The encoder board of a robot arm, with its back-up battery, rides on a lid in the rear plate, so that both are drawn out together. Design the lid; 300 a year.

Origin: the opening's centre, on the middle line and 128 mm above the floor.
- Opening: 103 × 79 mm.
- Threads in the rear plate: eight M3 at (±55.5, ±28) and (±25, ±43.5).
- Board: 100 × 76 mm, on four blind press-in M3 standoffs with 4.2 mm shanks at (±45, ±33).
- Nearby screw heads, 7.6 mm across: (±64, −13) and (±61, 49).
- A connector's flange begins 53 mm below the origin.
- A 1 mm rubber gasket lies under the lid and must be pressed evenly. IP65.

The lid has to cover the opening, press a gasket and hold four standoffs. A flat laser-cut piece of 5052 does all three. At 3 mm it is stiff enough to press solid rubber between screws at most 56 mm apart, and thick enough to grip a press-in standoff.

It overlaps the opening by 8 mm on every side, with the screws in the middle of that band. This makes it 119 × 95 mm. The width can't grow: the edge passes the nearest screw heads by 0.7 mm. The corners are rounded to 10 mm, which keeps them clear of the upper pair. Below, 5.5 mm remain to the connector.

Four 4.2 mm holes take the standoffs, and eight of 3.4 mm take the M3 screws.

The model, in CadQuery:

```python
"""Battery lid. Origin on the floor, 128 mm below the opening's centre; y points up, and the gasket's side is at z = 0."""

import cadquery as cq


def corners(x, y):
    return [(-x, -y), (x, -y), (x, y), (-x, y)]


CLEARANCE = {3: 3.4, 4: 4.5, 5: 5.5, 6: 6.6, 8: 9}
BOARD_W = 100
BOARD_H = 76
BOARD_Z = 128
POST_D = 4.2
BOARD_SCREWS = corners(45, 33)
HATCH_PLAY, HATCH_LAND, BATTERY_LID_T = 1.5, 8, 3  # the board sits on a lid of its own, so the cell is changed with the connector fast and the encoders powered
BATTERY_LID_SCREWS = [*corners(55.5, 28), *corners(25, 43.5)]

more = HATCH_PLAY + HATCH_LAND

result = (
    cq.Workplane("XY", origin=(0, BOARD_Z, 0))
    .rect(BOARD_W + 2 * more, BOARD_H + 2 * more)
    .extrude(BATTERY_LID_T)
    .edges("|Z")
    .fillet(more + 0.5)
    .faces(">Z")
    .workplane(origin=(0, BOARD_Z, 0))
    .pushPoints(BATTERY_LID_SCREWS)
    .hole(CLEARANCE[3])
    .pushPoints(BOARD_SCREWS)
    .hole(POST_D)
)
```
